The top of a small air cylinder in a glue valve needs closing. Air comes in through this part and drives a piston down.

Interfaces, from the cylinder's axis and top face:

- Cylinder: 30 mm square outside, bore 20 mm with a 0.5 mm chamfer that opens its mouth to 21 mm, flat top.
- Four M3 screws at ±11 mm in both directions pass through this part and the cylinder into the body below.
- Air fitting on the axis: M5 thread 4 mm long, sealing ring under an 8 mm hexagon.
- The piston's screw head comes up to 2 mm below the top face.
- Air at 6 bar in service; it must stand 7 bar without leaking.
- It rides on a robot's wrist, so grams count.

Make 120 a year.

Weight and a good thread point to 6061. The cap is milled from a block, 30 mm square like the cylinder and 8 mm thick.

The seal is an O-ring of 21 x 1.5 mm, which lies just outside the 20 mm bore. It sits in a round recess of 24.8 mm, 1.15 mm deep, so the cord is squeezed by 0.35 mm while the cap's corners rest on the cylinder. A full recess is quicker to mill than a ring groove, and the pressure holds the O-ring outward against its wall. Between the recess and the screw holes 1.5 mm of land remains.

At 7 bar the recess's area gives 0.7 x π/4 x 24.8² = 338 N, or 85 N for each M3 screw.

The M5 thread goes right through. The recess leaves 6.85 mm for it, more than the fitting's 4 mm. The flat top gives the fitting's sealing ring its face.

The model, in build123d:

```python
"""Cylinder cap. Z = 0 is the underside of the body below the cylinder, so the cylinder's top face lies at Z = 62."""

import math
from collections import namedtuple
from build123d import *

CORD, GLAND = 1.5, 1.15  # O-ring cord, and the depth of its recess
BACK_STOCK = 1.5
VALVE_SIZE = 30
VALVE_SCREWS = 11
GLUE_BODY_H = 30
CYLINDER_H = 32
VALVE_CAP_H = 8
PISTON_D = 20
G_EIGHTH, C_MOUNT = 9.73, 25.4  # pipe thread G1/8; lens thread 1-32 UN


def hull(circles, inset=0.0):
    """The outline that a band takes round circles (x, y, radius), listed anticlockwise."""
    runs = []
    for (x0, y0, r0), (x1, y1, r1) in zip(circles, [*circles[1:], circles[0]]):
        out = math.atan2(y1 - y0, x1 - x0) - math.acos((r0 - r1) / math.hypot(x1 - x0, y1 - y0))
        runs.append(out)
    edges = []
    for k, (x, y, r) in enumerate(circles):
        come, go, (nx, ny, nr) = runs[k - 1], runs[k], circles[(k + 1) % len(circles)]
        on = lambda a, x=x, y=y, r=r: Vector(x + (r - inset) * math.cos(a), y + (r - inset) * math.sin(a))
        edges += [Edge.make_three_point_arc(on(come), on(come + (go - come) % math.tau / 2), on(go)), Edge.make_line(on(go), on(go, nx, ny, nr))]
    return Wire(edges)


def corners(x0, x1, y0, y1, r):
    """The circles in the corners of a rounded rectangle."""
    return [(x1 - r, y1 - r, r), (x0 + r, y1 - r, r), (x0 + r, y0 + r, r), (x1 - r, y0 + r, r)]


def turned(profile, at=Location()):
    """A solid of revolution about Z through points (diameter, z)."""
    return Solid.revolve(Face(Wire.make_polygon([(d / 2, 0, z) for d, z in profile])), 360, Axis.Z).moved(at)


def on(side, level, at=(0, 0)):
    """A frame on the face that looks toward side ("-Y"), at that coordinate; at: the other two coordinates."""
    k = "XYZ".index(side[1])
    origin, out = [*at[:k], level, *at[k:]], [0, 0, 0]
    out[k] = 1 if side[0] == "+" else -1
    return Plane(origin, (0, 1, 0) if k == 0 else (1, 0, 0), out).location


def grid(x, y, at=(0, 0)):
    """The corners of a rectangle, x and y from its middle."""
    return [(at[0] + i * x, at[1] + j * y) for i in (-1, 1) for j in (-1, 1)]


def rod(d, z0, z1, at=Location()):
    return Solid.make_cylinder(d / 2, z1 - z0, Plane.XY.offset(z0)).moved(at)


def prism(circles, z0, z1, at=Location()):
    return Solid.extrude(Face(hull(circles)), (0, 0, z1 - z0)).moved(at * Pos(0, 0, z0))


def block(x0, x1, y0, y1, z0, z1):
    return Solid.make_box(x1 - x0, y1 - y0, z1 - z0, Plane((x0, y0, z0)))


PITCH = {3: 0.5, 4: 0.7, 5: 0.8, 6: 1, 8: 1.25, G_EIGHTH: 0.907, 10: 1.5, 12: 1, 16: 2, 17: 1, 20: 1.5, 22: 1.5, C_MOUNT: 0.794}
CLEARANCE = {3: 3.4, 4: 4.5, 5: 5.5, 6: 6.6, 8: 9, 10: 11}
TAP_DRILL = {3: 2.5, 4: 3.3, 5: 4.2, 6: 5, 8: 6.8, G_EIGHTH: 8.8, 10: 8.5, 16: 14}
POINT = math.tan(math.radians(20)) / 2  # of a 140 degree drill, for each mm of diameter
CENTRE = [(0, 0)]
LEAD = 0.5
Facing = namedtuple("Facing", "at")
Seat = namedtuple("Seat", "at d depth above fit", defaults=(0, False))  # above: how far the metal rises over the frame
Pocket = namedtuple("Pocket", "at outline depth above", defaults=(0,))
Holes = namedtuple("Holes", "at points d depth above", defaults=(0,))
Tapped = namedtuple("Tapped", "at points d depth above", defaults=(0,))
Reamed = namedtuple("Reamed", "at points d depth above beyond", defaults=(0, 0.6))  # beyond: how much deeper the drill goes
BackFace = namedtuple("BackFace", "at d depth bore")  # the far side of a wall of that depth, faced through its bore
FaceGroove = namedtuple("FaceGroove", "at bore d depth")
DowelSlot = namedtuple("DowelSlot", "at width depth")  # along the frame's X
SLOT_RUN = 1  # between the centres of its round ends


def slot_outline(cut):
    return [(x, 0, cut.width / 2) for x in (SLOT_RUN / 2, -SLOT_RUN / 2)]


def drilled_depth(cut):
    """How deep the drill's full diameter goes."""
    return cut.depth + (2 * PITCH[cut.d] if isinstance(cut, Tapped) else cut.beyond if isinstance(cut, Reamed) else 0)


def drill_size(cut):
    return TAP_DRILL[cut.d] if isinstance(cut, Tapped) else round(cut.d - 0.2, 1) if isinstance(cut, Reamed) else cut.d


def cutters(cut):
    """What a feature takes away."""
    if isinstance(cut, Facing):
        return [block(-400, 400, -400, 400, 0, 20).moved(cut.at)]
    if isinstance(cut, Pocket):
        return [prism(cut.outline, -cut.depth, cut.above + 0.01, cut.at)]
    if isinstance(cut, DowelSlot):
        return [prism(slot_outline(cut), -cut.depth, 0.01, cut.at)]
    if isinstance(cut, BackFace):
        return [rod(cut.d, -cut.depth - 2 * BACK_STOCK, -cut.depth, cut.at)]
    if isinstance(cut, FaceGroove):
        return [turned([(cut.bore, 0), (cut.bore, -cut.depth), (cut.d, -cut.depth), (cut.d, 0)], cut.at)]
    if isinstance(cut, Seat):
        mouth = [(cut.d, -LEAD), (cut.d + 2 * LEAD, 0), (0, 0)] if cut.fit and not cut.above else [(cut.d, cut.above), (0, cut.above)]
        return [turned([(0, -cut.depth), (cut.d, -cut.depth), *mouth], cut.at)]
    core, deep = drill_size(cut), drilled_depth(cut)
    step = [(core, -cut.depth), (cut.d, -cut.depth)] if core != cut.d else []
    hole = turned(dict.fromkeys([(0, -deep - POINT * core), (core, -deep), *step, (cut.d, cut.above), (0, cut.above)]))
    return [hole.moved(cut.at * Pos(p)) for p in cut.points]


def machine(cuts):
    """Cuts the features into the part that is being built: faces first, then seats and pockets, then holes."""
    for kinds in ((Facing,), (Seat, Pocket, DowelSlot, BackFace, FaceGroove), (Holes, Tapped, Reamed)):
        if tools := [tool for cut in cuts if isinstance(cut, kinds) for tool in cutters(cut)]:
            add(tools, mode=Mode.SUBTRACT)


def recess_for(o_ring):
    return o_ring + 2 * CORD + 0.8


Billet = namedtuple("Billet", "outline bottom top cuts")


def square(size, r=3):
    return corners(-size / 2, size / 2, -size / 2, size / 2, r)


CORNERS = grid(VALVE_SCREWS, VALVE_SCREWS)
CYLINDER_TOP = GLUE_BODY_H + CYLINDER_H
VALVE_CAP_BILLET = Billet(square(VALVE_SIZE), CYLINDER_TOP, CYLINDER_TOP + VALVE_CAP_H, [
    Holes(on("+Z", CYLINDER_TOP + VALVE_CAP_H), CORNERS, CLEARANCE[3], VALVE_CAP_H + 1), Tapped(on("+Z", CYLINDER_TOP + VALVE_CAP_H), CENTRE, 5, VALVE_CAP_H + 2),
    Seat(on("-Z", CYLINDER_TOP), recess_for(PISTON_D + 1), GLAND)])
billet = VALVE_CAP_BILLET

with BuildPart() as part:
    add(prism(billet.outline, billet.bottom, billet.top))
    machine(billet.cuts)

result = part.part
```
